- The last mechanical stop of a robot's waist, used only if the controller fails.
- It stands upright in a cast-iron base, in a reamed hole 22 mm in diameter and 32 mm deep. Datum: the hole's mouth.
- A polyurethane sleeve, 21.6 mm bore and 48 mm long, sits on the part above the mouth.
- The turning link's dog strikes it sideways, from 30 mm above the datum upward.
- Energy to absorb: 420 J, once, from either side. It may be ruined but mustn't snap, and is then replaced.
- Need: 400 a year, plus spares.

Absorbing 420 J elastically in so small a piece is hopeless, so it is meant to yield. That calls for soft, tough steel: S355, not a hardened dowel, which could snap.

At 22 mm diameter the fully yielded, work-hardened section resists about 22³/6 × 500 MPa = 890 N m. The energy is spent after 420/890 = 0.47 rad, a bend of 27°. With the dog's lower edge 30 mm up, the side force is about 30 kN. A blow should still be tried on a test rig.

The pin is 80 mm long: 32 in the hole and 48 for the sleeve. It is turned to 22.04 mm over its whole length in one set-up, so it presses into the hole and needs no screw. A 1 mm chamfer at each end starts it in the hole and lets the sleeve stretch on. Blackening protects it.

The part in build123d (millimetres):

```python
"""Stop pin. Soft steel, so that it bends and doesn't break; it is driven into the base. z counts from its lower end, 32 below the hole's mouth."""

from build123d import *

X, Y, Z = Vector(1, 0, 0), Vector(0, 1, 0), Vector(0, 0, 1)
ORIGIN = Vector(0, 0, 0)
SLIP = 0.01  # the pin is four times this over its hole, for the press


def across(axis, at=0.0):
    """The plane square to an axis: (y, z) across X, (x, z) across Y, (x, y) across Z."""
    axis = Vector(*(abs(v) for v in axis))
    origin = axis * at if isinstance(at, (int, float)) else Vector(at)
    return Plane(origin, x_dir=Y if axis == X else X, z_dir=-Y if axis == Y else axis)


def rounded(corners):
    """A polygon of corners (u, v) or (u, v, radius)."""
    face = Face(Wire.make_polygon([c[:2] for c in corners]))
    for c in corners:
        if len(c) > 2:
            face = face.fillet_2d(c[2], [face.vertices().sort_by_distance(c[:2])[0]])
    return face if face.normal_at().Z > 0 else -face


def turned(profile, axis=Z, centre=ORIGIN):
    """A profile of corners (radius, height) or (radius, height, fillet), revolved about an axis."""
    plane = Plane(centre, x_dir=across(axis).x_dir, z_dir=axis)
    return Solid.revolve(plane * (Plane.XZ * rounded(profile)), 360, Axis(centre, axis))


STOP_PIN = (22, 80)
STOP_PIN_STEPS = [(STOP_PIN[0] + 4 * SLIP, 0, STOP_PIN[1])]


def shaft_profile(steps, bore=0.0, edge=0.3):
    """The half section of a shaft of steps (diameter, from, to), with lead-ins at its ends and where its diameter changes by a hair."""
    profile = [(bore / 2, steps[0][1])]
    for k, (d, a, b) in enumerate(steps):
        before, after = (steps[j][0] if 0 <= j < len(steps) else 0 for j in (k - 1, k + 1))
        profile += [(d / 2 - edge, a), (d / 2, a + edge)] if not before else [(d / 2, a + edge * (abs(d - before) < 0.1))]
        profile += [(d / 2, b - edge), (d / 2 - edge, b)] if not after else [(d / 2, b)]
    return profile + [(bore / 2, steps[-1][2])]


with BuildPart() as pin:
    add(turned(shaft_profile(STOP_PIN_STEPS, edge=1)))

result = pin.part
```
